On a prosthetic hand the little finger has no bearing of its own. This part ties it to the ring finger so that both swing together. Distances are from the finger axis, toward the tips.
- The two finger bars are parallel, with 15.5 mm between their faces.
- Each bar has two 2.1 mm holes, at 9.8 and 20.2 mm, for joining.
- A 5 mm spacer runs from bar to bar on the axis itself.
- Soft finger covers begin at 27.5 mm on one bar and 29 mm on the other.
- Load: 1 kg on the little fingertip, 67 mm out, which twists the part with 0.66 N m.
- Sweat may reach it through the glove. Quantity: 1,200 a year.

The gap between the bars is bridged by a U: two legs that lie flat on the bars and a web between them. It is laser-cut as a strip, 7 mm wide and 1 mm thick, and bent at 1.5 mm inside. The two holes at 9.8 mm begin only 0.75 mm from the bends, which would pull them out of round, so they are drilled after bending and before hardening.

The web stands 6 mm from the axis and clears the spacer by 3 mm. The legs end at 23.7 mm, before the covers.

The web's twist decides the material. Taken by the web alone, 0.66 N m on a 7 by 1 mm strip gives about 300 MPa of shear. Stainless 420, hardened after bending, stands that and resists sweat. Two 2 mm rivets hold each leg. Being 10.4 mm apart, they see only 660 / 10.4 = 63 N each, or 20 MPa.

CAD program (CadQuery, mm):

```python
"""Upper bracket. The finger axis is the z axis, the tips lie toward -x, and the ring finger's bar touches z = 0."""

import cadquery as cq

BAR_T, FINGER_PITCH = 3, 18.5
BAR_GAP = FINGER_PITCH - BAR_T
RIVETS = [(9.8, 0), (20.2, 0)]
BRACKET_BEND = 1.5  # inner radius, in thicknesses
UPPER_T = 1
UPPER_WEB = 6
BRACKET_W = 7
BRACKET_END = 23.7

UPPER_RISE = BAR_GAP - UPPER_T
UPPER_BRACKET_HOLES = [(-x, y) for x, y in RIVETS]

inner = BRACKET_BEND * UPPER_T
outer = inner + UPPER_T
web_out = -UPPER_WEB + UPPER_T / 2
web_in = web_out - UPPER_T
bend_x = web_out - outer
leg_end = -BRACKET_END - 1  # spare length, trimmed by the round ends

# The folded sheet, seen from the side
strip = (
    cq.Workplane("XZ")
    .moveTo(leg_end, 0)
    .lineTo(bend_x, 0)
    .tangentArcPoint((web_out, outer), relative=False)
    .lineTo(web_out, BAR_GAP - outer)
    .tangentArcPoint((bend_x, BAR_GAP), relative=False)
    .lineTo(leg_end, BAR_GAP)
    .lineTo(leg_end, UPPER_RISE)
    .lineTo(bend_x, UPPER_RISE)
    .tangentArcPoint((web_in, BAR_GAP - outer), relative=False)
    .lineTo(web_in, outer)
    .tangentArcPoint((bend_x, UPPER_T), relative=False)
    .lineTo(leg_end, UPPER_T)
    .close()
    .extrude(BRACKET_W, both=True)
)

# Width and round ends
outline = (
    cq.Workplane("XY")
    .workplane(offset=-1)
    .slot2D(2 * BRACKET_END, BRACKET_W)
    .extrude(BAR_GAP + 2)
)

holes = (
    cq.Workplane("XY")
    .workplane(offset=-1)
    .pushPoints(UPPER_BRACKET_HOLES)
    .circle(2.1 / 2)
    .extrude(BAR_GAP + 2)
)

result = strip.intersect(outline).cut(holes)
```
